This body (1,000 a year) carries a vacuum pump, bears 1 bar and passes 70 W into water (two G 1/8 fittings around 30°); heights start at the motor cup's rim, in mm. Below hangs a motor cup, bore 66, on three M5 on 78, with six leads rising and M3 screws at 210° (radius 26) and 315° (21.5); in the centre a 35.8 spindle floats on O-rings from −3 to 57, under a 52 plate with three M3 on 44; above stand a 110-bore housing from 53.5, on six M4 on 121, and stator rings seated at 66.1 (101.4 to 107 across, 2 skirt). At height 26.5 enter an M30 × 1.5 outlet stub (90°, 38 collar at radius 60) and a 30 × 7 feedthrough (270°, face at 62.7, connector on two M4, seen from outside 15 left and 15 up of its centre, and 15 right and 15 down); an M4 oil filler sits at 150°, height 14, and an M5 cooler bolt at 246°, height 8.

Everything is located from this piece, so I turn it from aluminium 6061, which is light and carries heat well, and cut the 36 mm spindle bore and the stack seat in one chucking. Milling and drilling follow.

Housing and motor cup slide over spigots with 0.06 mm of play, each with an O-ring groove, so the seals don't depend on screw force. A lip of 24 mm bore stops the spindle from below.

Gas leaving the last blades gathers in a ring channel round the central boss. A 22 mm hole leads it down into the 24 mm outlet bore. Opposite, a 25 mm room behind the feedthrough holds the leads, which arrive through an 8 mm drilling.

The water runs in two 6 mm drillings that meet in a V, nearly 5 mm from the spindle's bore. Both are straight from outside, so nothing needs plugging. The spindle bore is eased where the oil drilling breaks in, which spares the O-ring that passes it.

CAD program (CadQuery, mm):

```python
"""Base."""

from math import cos, radians, sin, tan
import cadquery as cq

FOOT_H = 3
MOTOR_H = 43
BASE_H = 53
TOP = 206
Z_BASE = FOOT_H + MOTOR_H
ROTOR_DEPTH = 22
Z_ROTOR = TOP - ROTOR_DEPTH
BODY_D = 131
EDGE = 0.5
SLIP = 0.06  # play of a spigot in its bore
UPPER, MIDDLE, LOWER = 9, 8, 6.7  # pitches of the stages
STAGES = 2 * [UPPER] + [MIDDLE] + 7 * [LOWER]
ROTOR_D = 100
ROW_GAP = 1
TIP_GAP = 0.7
STACK_D, STACK_BORE = 110, ROTOR_D + 2 * TIP_GAP
NEST_D = 107
NEST_SKIRT = 2
Z_LAST_DISC = Z_ROTOR - sum(STAGES) + ROW_GAP
HOUSING_SCREWS = 6
HOUSING_PCD = 121
HOUSING_SCREW_SEAT = 4.5
OUTLET_BORE, OUTLET_COLLAR, OUTLET_THREAD, OUTLET_TAPPED = 24, 38, 30, 15  # KF 25
OUTLET_CORD, OUTLET_GLAND = 2, 35.2
OUTLET_SEAT, OUTLET_ANGLE, OUTLET_Z = 60, 90, Z_BASE + BASE_H / 2
SPOT_PLAY = 0.5  # round a collar in its spot face
SQUEEZED = 0.75  # what is left of an O-ring's cord
Z_SLEEVE = 43
SLEEVE_H = 60
SLEEVE_FLOAT = 0.2
SPINDLE_BORE = 36
RETAINER_D = 52
RETAINER_PCD = 44
RETAINER_START = 30
RETAINER_TAP = 7.5
REGISTER_D = 66
REGISTER_H = 7
MOTOR_PCD = 78
MOTOR_SCREW_START = 60
MOTOR_TAP = 12
STACK_SEAT, BOSS_TOP, LIP_TOP, LIP_BORE = Z_LAST_DISC - Z_BASE, Z_SLEEVE + SLEEVE_H + SLEEVE_FLOAT - Z_BASE, Z_SLEEVE - Z_BASE, 24
CHANNEL_D, CHANNEL_FLOOR, DOWNTAKE_D, DOWNTAKE_R = 100, 46, 22, 38
CROSS_BORE_END, DRILLING_R, DRILLING_DEPTH = 21.5, 26, 30
BLEED_AT, BLEED_D = (9.5, 25), 3  # the motor room's bleed enters the outlet above its floor
HOUSING_CORD, MOTOR_CORD = 2.5, 2
# Grooves: z of the middle, width, root diameter
HOUSING_GLAND = (BASE_H + 7, 3.4, STACK_D - 2 * SQUEEZED * HOUSING_CORD)
MOTOR_GLAND = (-3.7, 2.7, REGISTER_D - 2 * SQUEEZED * MOTOR_CORD)
COOLER_ANGLE, COOLER_Z, COOLER_TAP = 246.3, 8, 8  # M5, for an air cooler
FILL_ANGLE, FILL_Z, FILL_SEAT, FILL_RECESS, FILL_TAP = 150, 14, 59.5, 9, 9  # M4
FILL_RELIEF = [(SPINDLE_BORE + wider, FILL_Z + z) for wider, z in ((0, -4.5), (1.6, -2), (1.6, 2), (0, 4.5))]  # spares the passing O-ring
WATER_ANGLE, WATER_Z, WATER_APEX, WATER_SPREAD, WATER_LEG, WATER_D = 30, 14, 28, 22, 36, 6  # 1 l/min of cooling water, in a V of two drillings
WATER_THREAD = 9.728
WATER_TAP = 10
WATER_SPOT = 20
WATER_SPOT_DEPTH = 5
FLAT_R, PLUG_Z = 62.7, BASE_H / 2
SHELL_SCREW = 15
SHELL_TAP = 12
SHELL_SCREWS = [(-SHELL_SCREW, SHELL_SCREW), (SHELL_SCREW, -SHELL_SCREW)]
FEED_D = 30
FEED_T = 7
FEED_LEAD = 1.6
WIRE_ROOM = 25
LEAD_HOLE, GROMMET_RIM, GROMMET_RIM_T = 8, 9.5, 1
EARTH_ANGLE = 210
EARTH_R = 26
CLIP_ANGLE = 315
CLIP_R = 21.5
WIRING_SCREWS = [(EARTH_ANGLE, EARTH_R), (CLIP_ANGLE, CLIP_R)]
WIRING_TAP = 9
BASE = ([(REGISTER_D - SLIP, -REGISTER_H, EDGE), (REGISTER_D - SLIP, 0), (BODY_D, 0, EDGE), (BODY_D, BASE_H, 0.3),
         (STACK_D - SLIP, BASE_H), (STACK_D - SLIP, STACK_SEAT - NEST_SKIRT, EDGE), (NEST_D - SLIP, STACK_SEAT - NEST_SKIRT),
         (NEST_D - SLIP, STACK_SEAT, 0.2)],
        [(LIP_BORE, -REGISTER_H), (LIP_BORE, LIP_TOP), (SPINDLE_BORE, LIP_TOP), *FILL_RELIEF, (SPINDLE_BORE, BOSS_TOP - 2),
         (SPINDLE_BORE + 1.6, BOSS_TOP), (STACK_BORE, BOSS_TOP), (STACK_BORE, STACK_SEAT)])


def section(outline):
    """Half the section of a turned piece as (radius, z) points, with the chamfers cut."""
    outside, inside = outline
    loop = outside + inside[::-1]
    corners = [cq.Vector(d / 2, z, 0) for d, z, *_ in loop]
    points = []
    for i, (_, _, *size) in enumerate(loop):
        here, neighbours = corners[i], (corners[i - 1], corners[(i + 1) % len(loop)])
        ends = [here + (other - here).normalized() * size[0] for other in neighbours] if size else [here]
        points += [(end.x, end.y) for end in ends]
    return points


def radial(angle, radius, z, apex=(0, 0)):
    """A place on the pump's side: its z points outward and its y up."""
    out = cq.Vector(cos(radians(angle)), sin(radians(angle)), 0)
    return cq.Plane(cq.Vector(*apex, z) + out * radius, cq.Vector(-out.y, out.x, 0), out)


def water_ports():
    """The two spot faces on the base."""
    apex = (WATER_APEX * cos(radians(WATER_ANGLE)), WATER_APEX * sin(radians(WATER_ANGLE)))
    return [radial(WATER_ANGLE + side * WATER_SPREAD, WATER_LEG, WATER_Z, apex) for side in (-1, 1)]


def bore(place, diameter, depth):
    """A cylinder going into the part from a place, or outward if the depth is negative."""
    return cq.Workplane(place).circle(diameter / 2).extrude(-depth)


def cone(place, diameter, end, length, start=0):
    """A cone going into the part, from one diameter to the other."""
    return cq.Solid.makeCone(diameter / 2, end / 2, length, place.toWorldCoords((0, 0, -start)), place.zDir * -1)


def port_socket(place):
    """What a port takes out of the wall: spot face, O-ring gland and thread."""
    return (
        bore(place, OUTLET_COLLAR + SPOT_PLAY, -(BODY_D / 2 - OUTLET_SEAT + 1))
        .union(bore(place, OUTLET_GLAND, SQUEEZED * OUTLET_CORD))
        .union(bore(place, OUTLET_THREAD, OUTLET_TAPPED))
    )


base = cq.Workplane("XZ").polyline(section(BASE)).close().revolve(360, (0, 0, 0), (0, 1, 0))
for z, width, root in (HOUSING_GLAND, MOTOR_GLAND):
    base = base.cut(
        cq.Workplane("XY", origin=(0, 0, z - width / 2)).circle(BODY_D).circle(root / 2).extrude(width)
    )

# Fore-vacuum channel, and its way to the outlet
base = base.cut(
    cq.Workplane("XY", origin=(0, 0, CHANNEL_FLOOR))
    .circle(CHANNEL_D / 2).circle(RETAINER_D / 2).extrude(BOSS_TOP - CHANNEL_FLOOR)
)
base = base.cut(
    cq.Workplane("XY", origin=(0, 0, OUTLET_Z - Z_BASE))
    .polarArray(DOWNTAKE_R, OUTLET_ANGLE, 360, 1).circle(DOWNTAKE_D / 2).extrude(BASE_H / 2)
)
outlet = radial(OUTLET_ANGLE, OUTLET_SEAT, OUTLET_Z - Z_BASE)
base = base.cut(port_socket(outlet)).cut(bore(outlet, OUTLET_BORE, OUTLET_SEAT - CROSS_BORE_END))

# Connector flat, feedthrough seat and wire room
plug = radial(270, FLAT_R, PLUG_Z)
base = (
    base.cut(cq.Workplane(plug).rect(BODY_D, BODY_D).extrude(5))
    .cut(bore(plug, FEED_D, FEED_T))
    .cut(cone(plug, FEED_D + 2 * FEED_LEAD * tan(radians(30)), FEED_D, FEED_LEAD))
    .cut(bore(plug, WIRE_ROOM, FLAT_R - CROSS_BORE_END))
    .cut(cq.Workplane(plug).pushPoints(SHELL_SCREWS).circle(2).extrude(-SHELL_TAP))
)

# From the motor room: grommet seat, bleed, earth and clip screws
lead = cq.Plane(origin=(0, -DRILLING_R, -REGISTER_H), xDir=(1, 0, 0), normal=(0, 0, -1))
base = base.cut(bore(lead, LEAD_HOLE, DRILLING_DEPTH)).cut(bore(lead, GROMMET_RIM + SPOT_PLAY, GROMMET_RIM_T))
bleed = cq.Plane(origin=(*BLEED_AT, -REGISTER_H), xDir=(1, 0, 0), normal=(0, 0, -1))
base = base.cut(bore(bleed, BLEED_D, DRILLING_DEPTH)).cut(cone(bleed, BLEED_D + 2 * EDGE, BLEED_D, EDGE))
for angle, radius in WIRING_SCREWS:
    base = base.cut(
        cq.Workplane("XY", origin=(0, 0, -REGISTER_H))
        .polarArray(radius, angle, 360, 1).circle(1.5).extrude(WIRING_TAP)
    )

for port in water_ports():
    base = (
        base.cut(bore(port, WATER_SPOT, -WATER_SPOT_DEPTH))
        .cut(bore(port, WATER_THREAD, WATER_TAP))
        .cut(bore(port, WATER_D, WATER_LEG + WATER_D / 2))
        .cut(cone(port, WATER_D, 0, 0.3 * WATER_D, start=WATER_LEG + WATER_D / 2))
    )

fill = radial(FILL_ANGLE, FILL_SEAT, FILL_Z)
base = (
    base.cut(bore(fill, FILL_RECESS, -(BODY_D / 2 - FILL_SEAT)))
    .cut(bore(fill, 4, FILL_TAP))
    .cut(bore(fill, 3.3, FILL_SEAT - SPINDLE_BORE / 2 + 1))
)

cooler = radial(COOLER_ANGLE, BODY_D / 2, COOLER_Z)
base = base.cut(bore(cooler, 5, COOLER_TAP)).cut(cone(cooler, 7, 5, 1))

housing_screws = cq.Workplane("XY").polarArray(HOUSING_PCD / 2, 0, 360, HOUSING_SCREWS)
base = base.cut(housing_screws.circle(2.25).extrude(BASE_H))
base = base.cut(
    cq.Workplane("XY").polarArray(HOUSING_PCD / 2, 0, 360, HOUSING_SCREWS).circle(3.75).extrude(HOUSING_SCREW_SEAT)
)
base = base.cut(cq.Workplane("XY").polarArray(MOTOR_PCD / 2, MOTOR_SCREW_START, 360, 3).circle(2.5).extrude(MOTOR_TAP))
base = base.cut(
    cq.Workplane("XY", origin=(0, 0, BOSS_TOP))
    .polarArray(RETAINER_PCD / 2, RETAINER_START, 360, 3).circle(1.5).extrude(-RETAINER_TAP)
)

result = base
```
